Two instrument recesses are let into the end cover of a machine. Each is a sloping desk with a roof at right angles to it, bent from 1.5 mm sheet and 229 mm wide. Both ends of each recess are open and need closing, so that lint and fingers stay out.

Take the line where the desk's face meets the cover's inner face as datum. The desk runs back from it for 116.4 mm, at 40° to the cover. The roof then returns to the cover over 97.7 mm. The closing piece also holds desk and cover together, so it must give a good joint to both. It carries only the push of a hand on the desk. Four a machine, 600 a year.

A flat triangle does this. It has no bends, so the same piece fits the left and right ends, and 600 a year come from one laser program. The material is 1.5 mm DC01, like the sheets it joins, so that all of them weld alike.

The long edge lies along the cover's inner face. The other two edges reach 4 mm past the faces of desk and roof, which is 2.5 mm past the back of their sheet. This leaves a step for the weld on the hidden side, and small errors in the bend don't open a gap. The corner behind the bend has a radius of 4 mm, the other two 1 mm. The piece is powder coated together with the cover.

The model, in FreeCAD:

```python
"""Recess cheek."""

import math
import FreeCAD as App
import Part
from FreeCAD import Vector

COVER_T = 1.5
RECESS_H = 152
RECESS_SLOPE = 50
SLOPE_L = RECESS_H * math.sin(math.radians(RECESS_SLOPE))
ROOF_L = RECESS_H * math.cos(math.radians(RECESS_SLOPE))
CHEEK_LAND = 4


def edges_at(shape, corners):
    """The edges along x that start at the given corners."""
    middles = [p + Vector(COVER_T / 2, 0, 0) for p in corners]
    return [e for e in shape.Edges if any((e.CenterOfMass - m).Length < 1e-4 for m in middles)]


land, rise = CHEEK_LAND, ROOF_L / SLOPE_L
front = Vector(0, -land / rise, -land)
back = Vector(0, SLOPE_L + land, -land)
top = Vector(0, SLOPE_L + land, (SLOPE_L + land) * rise)

cheek = Part.Face(Part.makePolygon([front, back, top, front])).extrude(Vector(COVER_T, 0, 0))
cheek = cheek.makeFillet(1, edges_at(cheek, [front, top]))
cheek = cheek.makeFillet(4, edges_at(cheek, [back]))

result = cheek
Part.show(result)
```
